This piece joins a robot arm's round foot to the two beams that carry it. Quantity: one a year.

Zero is the arm's axis, with x along the beams. The beams are 40 mm wide, centred at y = ±45. Each has two nut slots, 10 mm either side of its centre line. Their M5 nuts take 5 mm of screw; M5 x 14 screws with 1 mm washers are to be used, and the nuts slide along x.

The foot is 126 mm across, with a 7 mm flange and five M5 x 14 screws on a 110 mm circle, the first at +y. Nothing may stick out below into the slots.

The arm can tilt its foot with 107 N m at peak, in any direction. Stay within the beams' outer sides, y = ±65. It works indoors.

Both sets of screws lead to the same thickness. Through 8 mm of plate and a washer, an M5 x 14 leaves just the 5 mm that the beams' nuts take. From the foot's 7 mm flange it enters 7 mm, and so ends inside the plate.

The plate is 186 x 130 x 8 mm, laser-cut from 6061-T6, flush with the beams' outer sides. Eight clearance holes stand at x = ±82, y = ±35 and ±55, outside the foot, where a key reaches them with the arm in place. Five M5 threads are tapped on the 110 mm circle.

Tilted front to back, 107 N m pulls one beam with 107 / 0.09 = 1.19 kN, about 300 N for each of its four screws. The plate is weakest when tilted sideways, at a row of four holes, where 130 - 4 x 5.5 = 108 mm of its width is left. Even if the whole moment crossed it there, it would see 107,000 / (108 x 8² / 6) = 93 MPa, and 6061-T6 yields at about 240.

The model, in CadQuery:

```python
"""Arm plate."""

import cadquery as cq

BOTH = (-1, 1)
CLEAR = {2.5: 2.9, 3: 3.4, 4: 4.5, 5: 5.5, 6: 6.6}
CELL = 20
CAGE_TOP = 910
STUB_H, ARM_BEAM_YS = 41, (-85, 5)
ARM_BEAM_TOP = CAGE_TOP + STUB_H + 2 * CELL
ARM_PLATE_W = 186
ARM_PLATE_D = 130
ARM_PLATE_T = 8
ARM_PLATE_SCREW_X = 82
ARM_AT = (-3, sum(ARM_BEAM_YS) / 2, ARM_BEAM_TOP + ARM_PLATE_T)
FOOT_PCD = 110

ARM_PLATE_SCREWS = [(side * ARM_PLATE_SCREW_X, y - ARM_AT[1] + k * CELL / 2) for side in BOTH for y in ARM_BEAM_YS for k in BOTH]

plate = (
    cq.Workplane("XY")
    .rect(ARM_PLATE_W, ARM_PLATE_D)
    .extrude(-ARM_PLATE_T)
    .edges("|Z")
    .fillet(3)
    .faces(">Z")
    .workplane(origin=(0, 0, 0))
    .pushPoints(ARM_PLATE_SCREWS)
    .hole(CLEAR[5])
    # Metric threads at their major diameter
    .polarArray(FOOT_PCD / 2, 90, 360, 5)
    .hole(5)
)

result = plate
```
